The operator's controls go at the back of the carrier, on the rear face of a 40 mm high slotted beam. Its slots take M4 nuts at 10 and 30 mm above its underside, anywhere along it.

To be carried:
- emergency stop: M22 thread, 40 mm head, contact block 38 mm wide and 29.5 mm high
- main switch: round, snaps into a 23 mm hole in sheet of 0.8 to 2.5 mm, 26 mm bezel
- fuse holder and 12 V socket: M12 threads, nuts 14 mm across flats

All of them reach forward through the panel, the stop by 47 mm, so they must stand above the beam. A battery case begins 57 mm in front of the panel's outer face. Seen from behind, the panel's middle is 95 mm to the left of the vehicle's middle. The stop should be at the end nearer the vehicle's middle, away from the track. Expect it to be struck with 100 N. Ten a year.

Ten flat panels a year are laser cut. The switch's snap wings allow at most 2.5 mm of sheet, so I take exactly that, in 5052-H32, anodised.

Four M4 holes, 90 mm apart and in two rows 20 mm apart, match the beam's slots. The panel's lower edge lies 2 mm above the beam's underside, and it is 120 x 96 mm. The stop and switch sit 68 mm up the panel, 30 mm above the beam's top edge, so the stop's contact block clears the beam by 15 mm. Fuse and socket are stacked 24 mm apart at the other end.

A blow of 100 N on the stop bends the panel over the beam's edge: 100 × 30 = 3,000 N·mm on a section modulus of 120 × 2.5²/6 = 125 mm³, or 24 MPa. It springs back. Between the stop's head and the switch's bezel 8 mm stays free, so a hand that hits one doesn't easily catch the other.

The part in CadQuery (millimetres):

```python
"""Rear panel. The origin is the middle of its lower edge, 2 mm above the beam's underside; y points up, and the outer face lies on z = 2.5."""

import cadquery as cq

M4_CLEAR = 4.5
PROFILE = 20
BEAM_H = 40
BEAM_Z = 130  # underside of the beam, above the floor
PANEL_W, PANEL_H, PANEL_T, PANEL_R = 120, 96, 2.5, 5  # the round rocker switch snaps into sheet of 0.8 to 2.5
PANEL_Z = BEAM_Z + 2
PANEL_SCREWS = [(x, BEAM_Z + z - PANEL_Z) for x in (-45, 45) for z in (PROFILE / 2, BEAM_H - PROFILE / 2)]
PANEL_HOLES = {"stop": (35, 68, 22.3), "switch": (-6, 68, 23), "fuse": (-38, 80, 12.2), "socket": (-38, 56, 12.2)}  # seen from behind: right, up, diameter; the stop button stands between the tracks

panel = (
    cq.Workplane("XY")
    .box(PANEL_W, PANEL_H, PANEL_T, centered=(True, False, False))
    .edges("|Z")
    .fillet(PANEL_R)
)
panel = panel.cut(cq.Workplane("XY").pushPoints(PANEL_SCREWS).circle(M4_CLEAR / 2).extrude(PANEL_T))
for x, y, diameter in PANEL_HOLES.values():
    panel = panel.cut(cq.Workplane("XY").center(x, y).circle(diameter / 2).extrude(PANEL_T))

result = panel
```
